We need a strap for the back of the left wrist of a data glove. It covers two leads that leave the glove there, and keeps them from flapping. It stays attached to the cuff at the thumb side and is opened by hand at the other. The cuff is 21 mm long; toward the fingers the glove's own cloth goes on from it.

Take x across the wrist toward the thumb and z away from it. The strap's inside must follow the dressed wrist through (-26, 18.4), (-16, 25), (-4, 29.5), (8, 30.6), (21, 26), (30.5, 16), (34.8, 3) and (33.5, -9) mm. A 4 mm lead passes under it near x = 5 with its centre 28 mm up, and a 5 mm lead near x = 10, 26 mm up. The strap may take 40 mm along the forearm.

It touches skin and clothing, indoors, and is opened daily. We need 10 a year.

The strap must arch over two leads without squeezing them, yet give when the wrist moves. Neoprene pressed in a mould keeps that arch by itself; a flat-cut strip would lie on the leads and press them down.

The inside follows the given curve, which passes just above the 4 mm lead's top at 30 mm. The strap is 3 mm thick. Inside a 3.5 mm border the outer face drops by 0.6 mm, so the field is 2.4 mm thick and bends more easily while the edge keeps its full section.

At the free end the strap is 20 mm wide. It widens to about 33 mm at the thumb side. Only about 20 mm of that lies on the cuff; the front 13 mm reach over the glove's cloth and must be sewn to it as well, or the permanent attachment gets no longer a line than the free end has. The free end's corners are rounded by 5 mm so that they don't catch. The edges are rounded by 1.2 mm against skin and sleeves, and the mould parts along the middle of that edge.

Bare neoprene doesn't grip the cuff and would leave the free end loose. So a piece of hook tape, 16 mm wide and 15 mm long, is sewn inside that end after moulding, 3 mm from its edge. It leaves 2 mm at each side, clear of the 1.2 mm rounding. The cuff's designer is asked to sew a 20 mm square of loop tape on the cuff under it, which fits the cuff's 21 mm and covers all the hooks; the strap doesn't close without it. Closed, the two tapes take up about 2.5 mm between strap and cuff, and the soft end gives by that much.

CAD program (build123d, mm):

```python
"""Wrist strap. Sewn on at the thumb's side, it bridges both leads and closes on the cuff by hook and loop."""

from build123d import *

STRAP_INSIDE = [(-26, 18.4), (-16, 25), (-4, 29.5), (8, 30.6), (21, 26), (30.5, 16), (34.8, 3), (33.5, -9)]
STRAP_THICK, STRAP_BINDING, STRAP_FIELD = 3, 3.5, 0.6  # the strap's field lies this far below its binding

with BuildLine():
    inner = Spline(STRAP_INSIDE)
with BuildSketch() as plan:
    with BuildLine():
        FilletPolyline((-24, 1), (45, 1), (45, 37), (10, 22.5), (-24, 21), radius=(5, 4, 4, 60, 5), close=True)
    make_face()

def arch(low, high, margin):
    with BuildPart() as cloth:
        with BuildSketch(Plane.XZ):
            with BuildLine():
                places = [k / 16 * (1 - margin / inner.length) for k in range(17)]
                faces = [Spline([inner @ t + (inner % t).rotate(Axis.Z, 90) * out for t in places]) for out in (low, high)]
                for end in (0, 1):
                    Line(faces[0] @ end, faces[1] @ end)
            make_face()
        extrude(amount=-40)
        extrude(offset(plan.sketch, -margin, mode=Mode.PRIVATE) if margin else plan.sketch, amount=40, both=True, mode=Mode.INTERSECT)
    return cloth.part

whole, field = arch(0, STRAP_THICK, 0), arch(STRAP_THICK - STRAP_FIELD, STRAP_THICK + 1, STRAP_BINDING)
# Hook tape, 16 x 15, is sewn inside the free end (at low x) after moulding, 3 mm from its edge; it isn't drawn
with BuildPart() as strap:
    add(whole)
    fillet([edge for face in strap.faces().sort_by(SortBy.AREA)[-2:] for edge in face.edges()], 1.2)  # its bound edge
    add(field, mode=Mode.SUBTRACT)

result = strap.part
```
